- Holds worm and wheel in line in a small therapy drive.
- Datum: output shaft at u = v = 0; z from the housing's outer face.
- Shaft: 6800 bearing (19 x 5), z 4.5 to 9.5, free to float. Wheel: 42.1 mm across, z 10.5 to 17.5.
- Worm: parallel to u at v 25, z 14. Bearings: 683 (7 x 3) from u -10.5, 688 (16 x 5) from u 15.
- Motor plate on u = 20: M2.5 at (v, z) = (32.5, 25.5), (13.2, 6.7).
- Cover at z 30.5: M3 at (u, v) = (23, -12.2), (25.9, 1.8), (16.75, 20.5); 3 mm dowels at (25.4, -5.4), (16.75, 27.5).
- Housing pads at z 3.5: M3 at (-6, 16), (16, -9).
- Gear guard on z 7.5: M2 at (-14.3, 2.5), (-2.5, -14.3).
- Peak: 500 N across the shaft bearing, 250 N worm thrust either way, 90 N separating. Greased. 400 a year.

The mesh depends on the 25 mm between shaft and worm, and on the worm's two bearings sharing one line. So I mill the frame from one block of 6061 and don't bolt it up from plates.

The worm's bores step down from the motor side: 16, 13, 7 and 5.5 mm. One set-up reaches them all, so both seats come out in line. The 6.5 mm wall leaves a 1.45 mm shoulder behind the thrust bearing. At 250 N its shear is 250/(π x 16 x 1.45), about 3.4 MPa. The motor plate holds the bearing the other way.

A 4 mm base joins wall, nose block and shaft boss. The wall and a curved post rise to the cover and carry its screws and dowels. The wall's inner corner is cut back to a radius of 21.6 mm, which clears the wheel by 0.55 mm. The shaft bearing's seat is 0.2 mm deeper than the bearing needs, so that it can float.

The part in FreeCAD (millimetres):

```python
"""Gear frame."""

import math
import FreeCAD as App
import Part
from FreeCAD import Vector

LEAD_IN = 0.3
HOUSING_H = 33
HOUSING_SCREWS = [(-6, 16), (16, -9)]
COVER_T = 2.5
COVER_Z = HOUSING_H - COVER_T
PIN_D = 3
PRESS = 0.02
WORM_Z = 14
CENTRES = 25
BEARINGS = {"6800": (10, 19, 5, 12.9), "688": (8, 16, 5, 10.6), "683": (3, 7, 3, 4.3)}  # bore, outside, width, inner ring
LOWER_BEARING_Z = 4.5
NOSE_BEARING_U = -10.5
SEAT_RELIEF_D = 16
END_PLAY = 0.1
BEARING_FLOAT = 0.2  # the upper bearing locates the output shaft, and the lower one slides in its seat
FRAME_Z, FRAME_BASE_T, FRAME_BOSS_D, FRAME_STEP_Z, WHEEL_ROOM_R = 3.5, 4, 23.5, 9.5, 21.6
WALL_U, WALL_V, WORM_WAY_D = (13.5, 20), (16.5, 35), 13
FRAME_FOOT, FRAME_FOOT_R, FRAME_CORNER = [(-13, -12), (27, -17), (31, -4), (31, 7.5), (20, 7.5)], 18, 3.1
STEP_V = (10, 19)  # the step from the boss to the wall carries the lower plate screw
NOSE_HALF, NOSE_CHAMFER, NOSE_LIP_D, NOSE_RUN_OUT = 5, 3.5, 5.5, 0.6
NOSE_U = (NOSE_BEARING_U - 1.5, NOSE_BEARING_U + BEARINGS["683"][2])
POST_R, POST_W, POST_ANGLES = 26, 8, (-28, -12, 4)
WALL_SCREW_V, WALL_DOWEL_V, FRAME_TAP, DOWEL_SEAT, PLATE_TAP = 20.5, 27.5, 6.5, 4, 7
PLATE_SCREWS = [(11.5, -7.5), (-7.3, 11.8)]  # above the worm's axis, toward the wheel
GUARD_SCREW_R = 14.5
GUARD_SCREW_ANGLES = (170, 260)
PITCH = {2: 0.4, 2.5: 0.45, 3: 0.5, 4: 0.7, 5: 0.8}
UP = Vector(0, 0, 1)
ALONG_WORM = Vector(1, 0, 0)


def polar(r, angle):
    return r * math.cos(math.radians(angle)), r * math.sin(math.radians(angle))


FRAME_SCREWS = [polar(POST_R, POST_ANGLES[0]), polar(POST_R, POST_ANGLES[2]), (sum(WALL_U) / 2, WALL_SCREW_V)]
FRAME_DOWELS = [polar(POST_R, POST_ANGLES[1]), (sum(WALL_U) / 2, WALL_DOWEL_V)]
GUARD_SCREWS = [polar(GUARD_SCREW_R, a) for a in GUARD_SCREW_ANGLES]


def bore(d, depth, top, axis=UP):
    return Part.makeCylinder(d / 2, depth, top, -axis)


def tapped(d, depth, top, axis=UP):
    return [bore(d, depth, top, axis), bore(d - PITCH[d], depth + 2.5 * PITCH[d], top, axis)]


def lead_in(d, top, axis=UP):
    return Part.makeCone(d / 2 + LEAD_IN, d / 2, LEAD_IN, top, -axis)


def prism(points, direction):
    return Part.Face(Part.makePolygon(points + points[:1])).extrude(direction)


def frame_step():
    """The bearing's boss, and the step that joins it to the wall."""
    (u0, u1), r = WALL_U, FRAME_BOSS_D / 2
    height = FRAME_STEP_Z - FRAME_Z
    points = [polar(r, -10), (u1, STEP_V[0]), (u1, WALL_V[1]), (u0, WALL_V[1]), (u0, STEP_V[1]), polar(r, 115)]
    step = prism([Vector(x, y, FRAME_Z) for x, y in points], UP * height)
    corner = Vector(u0, STEP_V[1], FRAME_Z + height / 2)
    step = step.makeFillet(FRAME_CORNER, [e for e in step.Edges if e.CenterOfMass.distanceToPoint(corner) < 0.01])
    return step.fuse(Part.makeCylinder(r, height, Vector(0, 0, FRAME_Z))).removeSplitter()


def frame_post():
    """The curved post, with round ends."""
    start, middle, end = POST_ANGLES
    inner, outer = POST_R - POST_W / 2, POST_R + POST_W / 2

    def at(r, angle):
        return Vector(*polar(r, angle), FRAME_Z)

    start_tip = at(POST_R, start) + Vector(*polar(POST_W / 2, start - 90), 0)
    end_tip = at(POST_R, end) + Vector(*polar(POST_W / 2, end + 90), 0)
    outline = Part.Wire([
        Part.Arc(at(outer, start), at(outer, middle), at(outer, end)).toShape(),
        Part.Arc(at(outer, end), end_tip, at(inner, end)).toShape(),
        Part.Arc(at(inner, end), at(inner, middle), at(inner, start)).toShape(),
        Part.Arc(at(inner, start), start_tip, at(outer, start)).toShape(),
    ])
    return Part.Face(outline).extrude(UP * (COVER_Z - FRAME_Z))


(u0, u1), (v0, v1) = WALL_U, WALL_V

# Base
foot = FRAME_FOOT + [(u1, v1), (u0, v1), (0, CENTRES + NOSE_HALF), (NOSE_U[0], CENTRES + NOSE_HALF)]
base = prism([Vector(x, y, FRAME_Z) for x, y in foot], UP * FRAME_BASE_T)
base = base.fuse(Part.makeCylinder(FRAME_FOOT_R, FRAME_BASE_T, Vector(0, 0, FRAME_Z))).removeSplitter()
corners = [e for e in base.Edges if e.BoundBox.ZLength > FRAME_BASE_T / 2 and e.CenterOfMass.y < v0]
base = base.makeFillet(FRAME_CORNER, corners)

# Wall, clear of the wheel
wall = Part.makeBox(u1 - u0, v1 - v0, COVER_Z - FRAME_Z, Vector(u0, v0, FRAME_Z))
wall = wall.cut(Part.makeCylinder(WHEEL_ROOM_R, COVER_Z - FRAME_Z, Vector(0, 0, FRAME_Z)))

# Nose
near, far, nose_top = CENTRES - NOSE_HALF, CENTRES + NOSE_HALF, WORM_Z + NOSE_HALF
nose = prism([
    Vector(NOSE_U[0], near, FRAME_Z),
    Vector(NOSE_U[0], far, FRAME_Z),
    Vector(NOSE_U[0], far, nose_top - NOSE_CHAMFER),
    Vector(NOSE_U[0], far - NOSE_CHAMFER, nose_top),
    Vector(NOSE_U[0], near, nose_top),
], ALONG_WORM * (NOSE_U[1] - NOSE_U[0]))

frame = base.multiFuse([frame_step(), wall, frame_post(), nose]).removeSplitter()

# Lower bearing of the output shaft
outside = BEARINGS["6800"][1]
top = Vector(0, 0, FRAME_STEP_Z)
cuts = [
    bore(outside, FRAME_STEP_Z - LOWER_BEARING_Z + BEARING_FLOAT, top),
    bore(SEAT_RELIEF_D, FRAME_STEP_Z, top),
    lead_in(outside, top),
]

# Worm's bearings and way
_, outside, width, _ = BEARINGS["688"]
top = Vector(u1, CENTRES, WORM_Z)
cuts += [
    bore(outside, width + END_PLAY / 2, top, ALONG_WORM),
    bore(WORM_WAY_D, u1 - u0 + 1, top, ALONG_WORM),
    bore(BEARINGS["683"][1], u1 - NOSE_BEARING_U + NOSE_RUN_OUT, top, ALONG_WORM),
    bore(NOSE_LIP_D, u1 - NOSE_U[0], top, ALONG_WORM),
    lead_in(outside, top, ALONG_WORM),
]
through, blind = [top + Vector(0, -toward, above) for above, toward in PLATE_SCREWS]
cuts.append(bore(2.5, u1 - u0, through, ALONG_WORM))
cuts += tapped(2.5, PLATE_TAP, blind, ALONG_WORM)

# Screws and dowels
for x, y in FRAME_SCREWS:
    cuts += tapped(3, FRAME_TAP, Vector(x, y, COVER_Z))
for x, y in FRAME_DOWELS:
    cuts.append(bore(PIN_D - PRESS, DOWEL_SEAT, Vector(x, y, COVER_Z)))
for x, y in HOUSING_SCREWS:
    cuts.append(bore(3, FRAME_BASE_T, Vector(x, y, FRAME_Z + FRAME_BASE_T)))
for x, y in GUARD_SCREWS:
    cuts.append(bore(2, FRAME_BASE_T, Vector(x, y, FRAME_Z + FRAME_BASE_T)))

for tool in cuts:
    frame = frame.cut(tool)

result = frame.removeSplitter()
Part.show(result)
```
